The plunger of this press's booster traps oil and raises it to 112 bar. An air piston drives it 225 mm down with 3.5 kN.

Heights are from the face that its guide gland seats on, with the plunger raised. The gland has a 20 mm bore and an oil seal whose lips end at -16.8. An oil gallery lies between -18 and -26. Below it is a 20.2 mm hole with the high-pressure seal, whose lips end at -36 and close to 18.9 mm when free. Raised, the plunger must let oil pass from gallery to hole, while the gland's seal still holds. Driven down, it must move a 63 mm ram piston by at least 15 mm.

At the top, the air piston has a 20 mm socket with its floor at +263. Above the floor a 10.5 mm hole goes through 6 mm of metal. Up to ten times a minute the plunger enters the high-pressure seal. 300 a year are needed.

The tip has to open and close the oil's way, which fixes the length. At 285 mm it ends at -22, 4 mm above the gallery's floor, and oil flows past it.

A 20 degree taper, 3 mm long, narrows the tip to 17.7 mm. That is less than the free lips of the high-pressure seal, so it opens them without cutting. The full diameter starts at -19, still 2 mm below the lips of the gland's seal.

After 17 mm of travel the full diameter reaches the high-pressure lips. The remaining 208 mm move the ram by 208 x (20 / 63)² = 21 mm, before the oil gives.

The plunger is C45, turned, induction hardened, ground and hard chromed, because seals rub on it all day. It finishes at 19.95 mm, 0.05 under the gland's bore. An M10 thread in the top, 22 mm deep, takes a screw through the air piston. Hardening stops short of it.

CAD program (build123d, mm):

```python
"""Plunger. z = 0 is the tip, whose lead opens the high-pressure seal"""

import math
from collections import namedtuple
from build123d import *

Thread = namedtuple("Thread", "d pitch core clear")  # major diameter, pitch, tap drill, clearance drill
M10 = Thread(10, 1.5, 8.5, 10.5)
RUN_OUT = 3
RUNNING = 0.05  # comes off a shaft that slides
CHROME_UM = 20
PLATED = RUNNING + 2 * CHROME_UM / 1000  # comes off a sliding shaft that is hard chromed
FINE_EDGE = 0.5
BASE_T, DAYLIGHT, TOP_T = 35, 405, 30
TOP_UNDER = BASE_T + DAYLIGHT
DECK = TOP_UNDER + TOP_T  # upper face of the top plate
FLANGE_T = 20
HEAD_T = 30
WORK_BARREL_L = 165
BLOCK_T = 30
HEAD_Z = DECK + FLANGE_T
WORK_BARREL_Z = HEAD_Z + HEAD_T
BLOCK_Z = WORK_BARREL_Z + WORK_BARREL_L
TOP_BARREL_Z = BLOCK_Z + BLOCK_T
LEAD_ANGLE = 20
SPIGOT_H = 10
PLUNGER_D, PLUNGER_LEAD, PLUNGER_TAPPED, BOOST_STROKE = 20, 3, 22, 225
GALLERY_TOP = 22
GLAND_Z = TOP_BARREL_Z + SPIGOT_H
BUFFER_T = 8
BUFFERS = 3
BOOST_PISTON_Z = GLAND_Z + BUFFERS * BUFFER_T + BOOST_STROKE
PLUNGER_SOCKET = 14
PLUNGER_Z = BLOCK_Z + GALLERY_TOP - PLUNGER_LEAD - 1  # its tip; the lead stays under the gland's oil seal when the rubber bumper on top of the air piston gives at the end of the return
PLUNGER_L = BOOST_PISTON_Z + PLUNGER_SOCKET - PLUNGER_Z
ABOVE = (Align.CENTER, Align.CENTER, Align.MIN)
DOWN = (0, 0, -1)


def profile(*points):
    """A half section in (radius, z), to be revolved about Z."""
    with BuildSketch(Plane.XZ) as section:
        Polygon(*points, align=None)
    return section.sketch


def facing(at, way, aim=None):
    """A place whose z points along way, and whose x along aim."""
    return Plane(origin=at, x_dir=aim, z_dir=way).location


def round_bar(d, z0, z1, mode=Mode.ADD):
    with Locations((0, 0, min(z0, z1))):
        Cylinder(d / 2, abs(z1 - z0), align=ABOVE, mode=mode)


def bore(d, z0, z1):
    round_bar(d, z0, z1, Mode.SUBTRACT)


def lead_width(length):
    """How much a seal's lead-in of this length opens, a side."""
    return length * math.tan(math.radians(LEAD_ANGLE))


def drill(at, way, d, depth):
    """A hole that ends in the point of a 118 degree drill."""
    hole = Solid.revolve(profile((0, 0), (d / 2, 0), (d / 2, depth), (0, depth + 0.3 * d)).face(), 360, Axis.Z)
    add(facing(at, way) * hole, mode=Mode.SUBTRACT)


def tap(at, way, thread, depth, run_out=RUN_OUT):
    """A blind tapped hole, drilled run_out pitches deeper than its thread."""
    drill(at, way, thread.core, depth + run_out * thread.pitch)
    with Locations(facing(at, way)):
        bore(thread.d, 0, depth)


r = (PLUNGER_D - PLATED) / 2
tip = r - lead_width(PLUNGER_LEAD)
with BuildPart() as plunger:
    revolve(profile((0, 0), (tip, 0), (r, PLUNGER_LEAD), (r, PLUNGER_L), (0, PLUNGER_L)), Axis.Z)
    chamfer(plunger.edges().filter_by(GeomType.CIRCLE).group_by(Axis.Z)[-1], FINE_EDGE)
    tap((0, 0, PLUNGER_L), DOWN, M10, PLUNGER_TAPPED)

result = plunger.part
```
